Toothed ring of a worm wheel, giving 15:1. Datum: its own axis and mid-plane.

- Worm: hardened and polished steel, two right-hand starts, axial module 3.25, pitch Ø27.5, tips Ø34, straight 20° flanks in the axial section. Its axis is 62.5 away at 90°.
- Hub: iron seat Ø65 u6, 22 long, with a Ø72 shoulder at one end. A key 8 wide and 18 long stands 3 out of the seat.
- Housing: the wheel turns inside a cast room of Ø107.
- Load: 125 Nm either way, which is 2.56 kN at the teeth, plus 0.74 kN along the axis. It must survive a stalled motor.
- Sliding speed 2.1 m/s in synthetic oil, up to 100 °C.
- Backlash at the pitch circle: 0.1 to 0.2.
- 10,000 a year.

Steel sliding at 2.1 m/s needs a partner that wears in without seizing, hence tin bronze CuSn12. The ring is turned from spun-cast tube, which wastes little on the bore, and the keyway is broached through.

Fifteen to one with two starts takes 30 teeth on a pitch diameter of 97.5. A hollow throat lets them wrap round the worm over a face of 22. Their flanks are the form that the worm's thread sweeps out, eased by 0.02 toward the ends. Backlash is 0.14.

A single tooth, 4.97 thick at the pitch line, would carry the whole load at 2,560 / (4.97 x 22) = 23 MPa. Under the teeth 12.2 of bronze remains, and 8.7 at the keyway's corners. The outside of 104.8 clears the housing by about 1.

The teeth are milled on five axes, which is slow. At 10,000 a year they should be hobbed with radial feed.

The part in build123d (millimetres):

```python
"""Wheel rim."""

from math import acos, atan2, cos, degrees, hypot, pi, radians, sin, sqrt, tan
from build123d import *

CENTRES = 62.5
MODULE, STARTS, TEETH, PRESSURE_ANGLE, BACKLASH, CROWN = 3.25, 2, 30, 20, 0.14, 0.02  # right hand, straight flanks in the axial section
PITCH = pi * MODULE
LEAD, WHEEL_PITCH_R = STARTS * PITCH, TEETH * MODULE / 2
WORM_PITCH_R = CENTRES - WHEEL_PITCH_R
HOB_R = WORM_PITCH_R + 1.25 * MODULE
CORE_DRAFT = 1
KEY = 8
KEY_DEEP = 3.3
RIM_R, RIM_HALF, RIM_BEVEL, RIM_BORE_R, THROAT_R = 52.4, 11, 2, 32.5, WORM_PITCH_R - MODULE


def slope(length, angle=CORE_DRAFT):
    return length * tan(radians(angle))


def polar(r, angle):
    return r * cos(radians(angle)), r * sin(radians(angle))


def section(corners, plane=Plane.XY):
    """A face through corners (u, v) or (u, v, radius)."""
    with BuildSketch(plane) as sketch:
        Polygon(*[c[:2] for c in corners], align=None)
        for u, v, radius in (c for c in corners if len(c) == 3):
            fillet(sketch.vertices().sort_by_distance((u, v, 0))[0], radius)
    return sketch.sketch.face()


def both_ends(corners):
    return corners + [(r, -z, *rest) for r, z, *rest in reversed(corners)]


def turned(corners, mode=Mode.ADD, on=Plane.XY, at=((0, 0),), arc=360):
    """Revolves corners (r, z) about the normal of a plane, at each of the places on it."""
    solid = Solid.revolve(section(corners, Plane.XZ), arc, Axis.Z)
    with Locations(on), Locations(*at):
        add(solid, mode=mode)


def keyway(bore_r, start, end):
    with Locations((0, 0, start)):
        Box(bore_r + KEY_DEEP, KEY, end - start, align=(Align.MIN, Align.CENTER, Align.MIN), mode=Mode.SUBTRACT)


def tooth_gap(z):
    """The gap that the worm's thread sweeps out at z from the wheel's mid-plane, as the two turn together."""
    root = CENTRES - sqrt(HOB_R ** 2 - z ** 2)
    half = PITCH / 4 + BACKLASH / 2 + CROWN * (z / RIM_HALF) ** 2

    def reach(r, turn, side):
        x, y = polar(r, turn)
        middle = LEAD * atan2(z, CENTRES - x) / (2 * pi)
        flank = half - slope(hypot(z, CENTRES - x) - WORM_PITCH_R, PRESSURE_ANGLE)
        return side * turn + degrees((side * (middle - y) + flank) / WHEEL_PITCH_R)

    def edge(r, side):
        return polar(r, side * max(reach(r, degrees(acos(root / r)) * k / 100, side) for k in range(-100, 101)))

    steps = range(7)
    left, right = ([edge(root + (RIM_R + 0.3 - root) * (k / steps[-1]) ** 2, side) for k in steps] for side in (1, -1))
    with BuildSketch(Plane.XY.offset(z)) as sketch:
        with BuildLine():
            for flank in (left, right):
                add(Edge.make_spline([Vector(point) for point in flank], parameters=list(steps)))
            Line(left[0], right[0])
            Line(left[-1], right[-1])
        make_face()
    return sketch.sketch.face()


sections = [tooth_gap(k * (RIM_HALF + 0.2) / 4) for k in range(-4, 5)]
with BuildPart() as gap:
    loft(sections)
with BuildPart() as rim:
    turned(both_ends([(RIM_R, RIM_HALF - RIM_BEVEL), (RIM_R - RIM_BEVEL, RIM_HALF), (RIM_BORE_R + 1, RIM_HALF), (RIM_BORE_R, RIM_HALF - 1)]))
    Torus(CENTRES, THROAT_R, mode=Mode.SUBTRACT)
    keyway(RIM_BORE_R, -RIM_HALF, RIM_HALF)
    with PolarLocations(0, TEETH, 180 / TEETH):
        add(gap, mode=Mode.SUBTRACT)

result = rim.part
```
